- Job: cushion a quadcopter's battery and stop it sliding on the lid under its strap.
- The battery weighs up to 110 g and measures up to 34 × 75 mm. It presses with 11 N in a hard landing.
- The lid is flat and 30 mm wide. Measured rearward from the middle of the machine, its windows run from -22.5 to 44.5 mm and are up to 21 mm wide.
- Two screw heads, 5.7 mm across and 1.65 mm high, are centred at -29 mm. The battery may overhang them and must not touch. Other fittings begin at 58 mm.
- The pad must stay on when the battery is changed.
- 400 a year, for dry use.

Foam grips the battery and takes up small bumps in its wrapping. I cut the pad from adhesive-backed strip on a steel-rule die, which needs only a cheap tool for a plain outline.

It is 70 mm long and 29 mm wide, so it stays inside the lid's edges by 0.5 mm a side. Placed from -24 to 46 mm, it clears the screw heads by about 2 mm and overlaps the outer windows by 1.5 mm at each end.

A thickness of 3 mm holds the battery 1.35 mm above the screw heads before the foam gives. About half of the pad lies over solid lid, roughly 1000 mm², so the landing load presses it with 11 kPa. Soft foam would close up under that and let the battery down onto the screw heads, so the strip must be closed-cell neoprene sponge that takes at least 35 kPa to compress by 25%. Up to 35 N, landing and strap together, it then gives no more than 0.75 mm and leaves 0.6 mm above the heads. The corners have a 2 mm radius, since a sharp one starts to peel first.

The part in FreeCAD (millimetres):

```python
"""Battery pad, drawn about its own middle, which lies 11 mm behind the machine's; y points rearward, and the glued face is at z = 0."""

import FreeCAD as App
import Part
from FreeCAD import Vector

PAD_T = 3
PAD_W, PAD_FRONT_Y, PAD_REAR_Y, PAD_R = 29, -24, 46, 2

pad_l = PAD_REAR_Y - PAD_FRONT_Y
pad = Part.makeBox(PAD_W, pad_l, PAD_T, Vector(-PAD_W / 2, -pad_l / 2, 0))
corners = [e for e in pad.Edges if abs(e.CenterOfMass.z - PAD_T / 2) < 1e-6]
pad = pad.makeFillet(PAD_R, corners)

result = pad
Part.show(result)
```
